This part stores at least 90 table tennis balls of 40 mm above a feeder, and lets them sink into it without a ledge. The player must see how many are left, and take it off by hand.

It stands in a round collar; take the collar's axis and top face as datum. The hole is 155 mm across in a 3 mm roof. Three notches, 120° apart, are 13.5 mm wide and reach radius 79.7. From them the part turns 15° clockwise to lock. At the locked place a stop lies 6.1 mm ahead of each notch's turned centre line, and a nub 5.3 mm behind that line stands in to radius 78.85. The feeder pan's rim is 7 mm below the datum, with an inside radius of 74.8.

A column stands 161 mm ahead of the axis. Width may not exceed 320 mm, nor height 285 mm above the collar. Full load is 3 N. We build 12,000 a year.

Ninety balls of 33.5 cm³ at half filling need 6 litres. A narrow neck that opens to a 280 mm rim gives about 7 litres in 178 mm of height, and leaves 21 mm to the column.

I mould it in smoked translucent polypropylene, which shows the balls and bends without cracking when the lugs click. The wall is 2.6 mm. A 3.6 mm bead stiffens the rim and gives hands a round edge.

The neck's outside radius is 76.2 mm at its lower end, so it enters the hole. Its inside is 73.6 mm, 1.2 mm inside the pan's wall, so balls drop past the joint instead of resting on it.

Three lugs reach radius 79.3 mm, and 79.4 mm at the corners of their flat ends. They pass the notches and overlap the nubs by 0.45 mm in the middle and 0.6 mm at those corners, which the neck can give. They are 3.7 mm high, 0.3 mm less than the room under the roof, and the leading end is ramped by 0.5 mm at the tip and 0.7 mm at the neck so that it finds its way under.

The part in CadQuery (millimetres):

```python
"""Bowl. The z axis is the collar's; the collar's top face is at z = 110."""

import cadquery as cq

BASE_WALL = 3
COLLAR_Z = 110
PAN_TOP = 103
BOWL_WALL, RIM_R, RIM_Z = 2.6, 140, 281
NECK, THROAT, SHOULDER, BELLY, WAIST, FLARE = (76.2, PAN_TOP), (82, 149), (90, 160.5), (113, 173.5), (133.2, 206), (135.6, 262)
LUGS = 3
LUG_W = 12
LUG_R = 79.3


def bowl_body(inset=0):
    """The solid within one side of the wall, from the neck to the rim."""
    shifts = (1, 0), (1, -0.15), (0.45, -0.9), (0.7, -0.7), (1, -0.3), (1, 0), (1, 0)
    points = NECK, THROAT, SHOULDER, BELLY, WAIST, FLARE, (RIM_R - 0.7, RIM_Z - 1.8)
    neck, throat, shoulder, belly, waist, flare, rim = ((r - inset * a, z - inset * b) for (r, z), (a, b) in zip(points, shifts))
    return (
        cq.Workplane("XZ")
        .moveTo(0, neck[1])
        .lineTo(*neck)
        .lineTo(*throat)
        .tangentArcPoint(shoulder, relative=False)
        .threePointArc(belly, waist)
        .lineTo(*flare)
        .tangentArcPoint(rim, relative=False)
        .lineTo(0, rim[1])
        .close()
        .revolve(360, (0, 0), (0, 1))
    )


bead = cq.Workplane("XZ").moveTo(RIM_R - 1.8, RIM_Z - 1.8).circle(1.8).revolve(360, (0, 0), (0, 1))
bowl = bowl_body().cut(bowl_body(BOWL_WALL)).union(bead)

# twist lugs with a ramp at the leading end
high, root, tip = COLLAR_Z - BASE_WALL - PAN_TOP - 0.3, LUG_W / 2 + 1.7, LUG_W / 2 - 1.3
ramp = (
    cq.Workplane("YZ")
    .workplane(offset=NECK[0] - 2)
    .polyline([(-root, 0), (root, 0), (root, high), (0, high), (-root, high - 0.8)])
    .close()
    .extrude(LUG_R - NECK[0] + 2)
)
lug = (
    cq.Workplane("XY")
    .polyline([(NECK[0] - 1.4, -root), (LUG_R, -tip), (LUG_R, tip), (NECK[0] - 1.4, root)])
    .close()
    .extrude(high)
    .intersect(ramp)
    .translate((0, 0, PAN_TOP))
)
for i in range(LUGS):
    bowl = bowl.union(lug.rotate((0, 0, 0), (0, 0, 1), 90 + i * 360 / LUGS))

result = bowl
```
